- The tube on which a transformer coil is wound, and which then insulates it from the earthed core and carries it.
- Datum: the core limb's axis; the coil's lower end.
- Limb: 86 mm wide. Front to back, with its plates, it reaches ±97 mm. Leave 2 mm a side and 3 mm at front and back for packing strips.
- Coil height: 334 mm. The conductor stops 12 mm from each end.
- First turn: aluminium foil, welded to a bar 30 x 4.76 mm that stands at x = +28 on the front and leaves at the top. The foil must lie flat over it.
- Two ledges carry the coil from below, reaching from 97 to 105 mm off the axis at front and back.
- Load: 40 kg of coil, and up to 4.5 kN of clamping.
- 231 V working, 3 kV test, class F.
- Width is precious: three coils stand side by side in each transformer, 1,800 a year.

The packing sets the bore at 90 x 200 mm. Outside it, I treat the two pairs of walls differently.

The side walls lie in the core's windows, where each extra millimetre makes the three-coil row 6 mm wider. They are 3 mm thick. The front and back walls can be 8 mm. That thickness takes a bed 31 mm wide and 4.76 mm deep for the bar, which then lies flush under the foil with 3.2 mm of insulation still behind it. The bed begins 12 mm above the lower end, with the conductor.

The thick ends also carry the coil. About 5 mm of each rests on its ledge: 4,900 N / (2 × 96 × 5) = 5.1 MPa.

It is resin-bonded glass cloth wound on a mandrel, with strips laid in to thicken the ends. Winding needs a closed, convex shape, so the outer corners have a 5 mm radius.

The model, in CadQuery:

```python
"""Former."""

import cadquery as cq

PLATE = 4.76
STACK = 186
PAD_T = 4
WEDGE_T = 3
CLAMP_IN = STACK / 2 + PAD_T
COIL_H = 334
MARGIN = 12                                 # from the conductor to the coil's end
BORE_X, BORE_Y, BORE_R = 45, CLAMP_IN + WEDGE_T, 2
FORMER_T, FORMER_END, BED_W = 3, 8, 31      # the start bar is bedded flush in one of the thick ends
FORMER_X, FORMER_Y, FORMER_R = BORE_X + FORMER_T, BORE_Y + FORMER_END, BORE_R + FORMER_T
DUCT = 12                                   # depth of an air duct in the coil, at front and back; the former itself has none
START_X = 28


def turn_outline(build=0, ducts=0):
    """The coil when so much is wound on the former: alike all round, and longer by the ducts at its ends."""
    return (
        cq.Sketch()
        .rect(2 * (FORMER_X + build), 2 * (FORMER_Y + build + ducts * DUCT))
        .vertices()
        .fillet(FORMER_R + build)
        .reset()
    )


def bar_bed(z):
    return cq.Workplane("XY", origin=(START_X, -FORMER_Y, z)).box(
        BED_W, PLATE, COIL_H - z, centered=(True, False, False)
    )


bore = (
    cq.Workplane("XY")
    .rect(2 * BORE_X, 2 * BORE_Y)
    .extrude(COIL_H)
    .edges("|Z")
    .fillet(BORE_R)
)

former = (
    cq.Workplane("XY")
    .placeSketch(turn_outline())
    .extrude(COIL_H)
    .cut(bore)
    .cut(bar_bed(MARGIN))
)

result = former
```
